Along each side of a vehicle's fabric roof, straps draw the cloth's lower edge inward, and they need a firm, straight edge to pull over. It is to be carried by the legs of three roof bows, 16 mm tubes whose centres lie at 0, 230 and 680 mm along the vehicle. On the busier side, straps cross at 140, 470 and 630 mm with up to 100 N each, the cloth must not chafe, and 100 are needed a year for outdoor use.

The straps at 470 and 630 mm decide the diameter, since both pull in the longest gap, 450 mm between two bows. Taken as a simple beam, the rod bends most at 470 mm: 100 × (210 + 50) / 450 × 240 gives 13.9 N m. A solid 10 mm rod sees 141 N/mm² and bows by about 2.5 mm. With 8 mm it would be 276 N/mm², beyond the limit of S235.

Round bar is smooth for cloth and straps as it comes, so it is only sawn to length, welded to the bows and zinc plated.

I make it 696 mm long. It ends 8 mm past the centres of the outer bows, flush with their tubes, so that no end sticks out into the cloth.

The model, in build123d:

```python
"""Hem rod, drawn along y. The first bow's centre, from which bows and straps are measured, lies at y = 560."""

from build123d import *

X = Vector(1, 0, 0)
Y = Vector(0, 1, 0)
UPWARD = (Align.CENTER, Align.CENTER, Align.MIN)
BOW_YS = (560, 790, 1240)


def facing(at, way, x=None):
    """The place at a point whose z points that way."""
    way = Vector(way).normalized()
    x = Vector(x or (Y if abs(way.X) > 0.9 else X))
    return Plane(at, x_dir=x - way * x.dot(way), z_dir=way).location


def rods(points, way, d, length, mode=Mode.ADD):
    with Locations(*[facing(p, way) for p in points]):
        Cylinder(d / 2, length, align=UPWARD, mode=mode)


with BuildPart() as part:
    rods([(0, BOW_YS[0] - 8, 0)], Y, 10, BOW_YS[2] - BOW_YS[0] + 16)

result = part.part
```
